Each rear leg of a 95 kg drone ends in a vertical tube that must be joined to the frame, which lies mostly ahead of it. Datum: the frame's flat underside, on the leg's centre line; y aft from the craft's middle.

- Frame: M6 threads, pointing up, at y 266 and 299.
- Leg: tube of 28.6 mm at y 338, its top 28 mm below the underside. A 5.5 mm hole runs through it fore and aft, 45 mm below the underside.
- Aft of y 312, an arm's hinge comes down to 5 mm below the underside.
- Landing load: 470 N up and 230 N in any level direction, at the ground, 537 mm below the frame and 73 mm outboard of the leg's centre line.
- Legs are replaced in the field with hand tools.
- 600 a year, the same piece left and right.

The leg stands 39 mm behind the nearest screw, so the mount is a bracket: a foot under the frame that deepens into a socket. It is milled from 6061-T6 bar.

The socket is bored 28.7 mm and 40 mm deep, with a wall of 3.65 mm and a 1.5 mm chamfer that finds the tube. Its top lies 10 mm below the frame and so 5 mm under the hinge. An M5 bolt passes the aft wall and the tube into a thread in the solid web, so no nut is needed.

The underside slopes from about 12 mm depth at the front to 68 mm at the socket, as the bending grows. Wells of 11 mm let the M6 heads up to a 10 mm foot.

Sideways load is the hard case on a 20 mm wide foot: about the foot's outer edge, (230 × 537 + 470 × 63) / 10 = 15 kN, or 7.7 kN a screw, if the leg stood alone.

The part in build123d (millimetres):

```python
"""Rear leg mount."""

from collections import namedtuple
from math import radians, tan
from build123d import *

PIPE_D = 9.728  # R1/8
PITCH = {3: 0.5, 4: 0.7, 5: 0.8, 6: 1, 8: 1.25, PIPE_D: 0.907}  # ISO metric coarse, and the pipe thread
CLEAR = {3: 3.4, 4: 4.5, 5: 5.5, 6: 6.6, 8: 9}  # ISO 273 medium
ARM_Z = 565
RAIL_H = 56
RAIL_LOW = ARM_Z - RAIL_H / 2
LEG_Y = {-1: 390, 1: 338}
LEG_TOP = 509
LEG_BOLT_Z = 492
LEG_SCREWS_Y, FOOT_FROM, FOOT_TO, FOOT_T, MOUNT_W = (266, 299), 254, 310, 10, 20
SOCKET_D, SOCKET_BORE, SOCKET_LOW, SOCKET_TOP = 36, 28.7, 469, {-1: 514, 1: 527}
SOCKET_LEAD = 1.5
UP = (0, 0, 1)
Bore = namedtuple("Bore", "at along d depth tap end ream", defaults=(0, None, False))


def rod(at, along, d, length):
    return Solid.make_cylinder(d / 2, length, Plane(at, z_dir=along))


def lead_in(at, along, d, size):
    """What a 45 degree chamfer takes from the mouth of a bore."""
    return Solid.make_cone(d / 2 + size, d / 2 - 0.1, size + 0.1, Plane(at, z_dir=along))


def tap_drill(d):
    return round(d - PITCH[d], 1)


def hole_shape(hole):
    at, way = Vector(hole.at), Vector(hole.along).normalized()
    d = tap_drill(hole.d) if hole.tap and hole.end else hole.d
    shape = rod(at, way, d, hole.depth)
    if hole.tap and hole.end:
        shape += rod(at, way, hole.d, hole.tap)
    if hole.end == "point":
        shape += Solid.make_cone(d / 2, 0, d / 2 / tan(radians(59)), Plane(at + way * hole.depth, z_dir=way))
    return shape


def drill(holes):
    for hole in holes:
        add(hole_shape(hole), mode=Mode.SUBTRACT)


def tapped(at, along, d, thread):
    return Bore(at, along, d, thread + 4 * PITCH[d], thread, "point")


def rectangle(x0, x1, y0, y1):
    return [(x0, y0), (x1, y0), (x1, y1), (x0, y1)]


def outline(points, mode=Mode.ADD):
    clockwise = sum(a[0] * b[1] - a[1] * b[0] for a, b in zip(points[-1:] + points, points)) < 0
    return Polygon(*(points[::-1] if clockwise else points), align=None, mode=mode)


def leg_mount_holes(end):
    """In the mount's own coordinates: x = 0 in the middle of its width, y from the middle of the craft, z from the floor."""
    below = [*(Bore((0, y, SOCKET_LOW), UP, 11, RAIL_LOW - FOOT_T - SOCKET_LOW, end="flat") for y in LEG_SCREWS_Y), *(Bore((0, y, RAIL_LOW - FOOT_T), UP, CLEAR[6], FOOT_T) for y in LEG_SCREWS_Y)]
    along = [Bore((0, LEG_Y[end] + SOCKET_D / 2, LEG_BOLT_Z), (0, -1, 0), CLEAR[5], 6), tapped((0, LEG_Y[end] - SOCKET_BORE / 2 + 0.5, LEG_BOLT_Z), (0, -1, 0), 5, 10)]
    across = [Bore((MOUNT_W / 2, LEG_Y[end] - 46, SOCKET_LOW + 25), (-1, 0, 0), 22, MOUNT_W)] * (end < 0)
    return below, along, across


def leg_mount_slope(end):
    return (FOOT_FROM, RAIL_LOW - FOOT_T - 2), (LEG_Y[end] - 19 - 21 * (end < 0), SOCKET_LOW)


end = 1

y = LEG_Y[end]
with BuildPart() as part:
    with BuildSketch(Plane.XY.offset(SOCKET_LOW)) as plan:
        with Locations((0, y)):
            Circle(SOCKET_D / 2)
        outline(rectangle(-MOUNT_W / 2, MOUNT_W / 2, FOOT_FROM, y))
        fillet([v for v in plan.vertices() if FOOT_FROM < v.Y < y - 1], 10)
    extrude(amount=RAIL_LOW - SOCKET_LOW)
    with BuildSketch(Plane.YZ):
        outline(rectangle(FOOT_TO, y + SOCKET_D, SOCKET_TOP[end], RAIL_LOW))
        outline([(FOOT_FROM, SOCKET_LOW), *leg_mount_slope(end)])
    extrude(amount=SOCKET_D, both=True, mode=Mode.SUBTRACT)
    drill([Bore((0, y, SOCKET_LOW), UP, SOCKET_BORE, LEG_TOP - SOCKET_LOW)])
    add(lead_in((0, y, SOCKET_LOW), UP, SOCKET_BORE, SOCKET_LEAD), mode=Mode.SUBTRACT)
    for holes in leg_mount_holes(end):
        drill(holes)

result = part.part
```
